Water reaches a cannon's nozzle swirling from a bend, 350 litres a minute of it, and this insert must straighten the flow and hold a central stem; 800 are needed a year. Measured forward from its rear face, it fits a 52 mm bore for 30 mm, up to a shoulder that narrows to 46 mm, while a pipe end with a 50 mm bore closes the space 0.1 mm behind it. The stem screws in on the axis from the front with a 14 mm long M8 end, 11.5 mm of it threaded and the last 2.5 mm before its shoulder undercut, and pulls forward with up to 600 N, in water that may carry grit and road salt.

Straightening asks for long, thin walls along the flow, and the stem asks for a strong hub in the middle. Four vanes, 2.5 mm thick and 30 mm long, join a 14 mm hub to a rim of 46 mm inside diameter, flush with the bore ahead. About 1,340 mm² stays open, so the water passes at roughly 4.4 m/s.

Vanes, hub and rim come out as one investment casting in 304, with 1.5 mm fillets in the corners. Only the outside, the end faces and the M8 thread need machining.

The 600 N pull spreads over four roots of 30 x 2.5 mm, 2 MPa in shear, and goes from the rim into the shoulder. The 0.04 mm press fit only has to stop the ring from turning. The pipe end overlaps the rim by just 1 mm, so I break the rear edge by 0.2 mm only and keep a face there for it to hold.

CAD program (CadQuery, mm):

```python
"""Vane ring."""

import cadquery as cq

CH = 0.5  # lead-ins and broken edges
VANE_L = 30
VANE_D = 52
VANE_BORE = 46
VANE_T = 2.5
VANE_HUB = 14


def vane_windows():
    """The four ways between the vanes."""
    vanes = (
        cq.Workplane("XY")
        .rect(VANE_D, VANE_T)
        .extrude(VANE_L)
        .union(cq.Workplane("XY").rect(VANE_T, VANE_D).extrude(VANE_L))
    )
    return (
        cq.Workplane("XY")
        .circle(VANE_BORE / 2)
        .circle(VANE_HUB / 2)
        .extrude(VANE_L)
        .cut(vanes)
        .edges("|Z")
        .fillet(1.5)
    )


VANE_PRESS = 0.04  # only against turning: a shoulder takes the thrust, and the bend shuts the ring in
VANE_EDGE = 0.2  # the rear edge is only broken, and leaves a face for the bend to hold

r = (VANE_D + VANE_PRESS) / 2
ring = (
    cq.Workplane("XZ")
    .polyline([(8 / 2, 0), (r - VANE_EDGE, 0), (r, VANE_EDGE), (r, VANE_L - CH), (r - CH, VANE_L), (8 / 2, VANE_L)])
    .close()
    .revolve(360, (0, 0, 0), (0, 1, 0))
    .cut(vane_windows())
)

result = ring
```
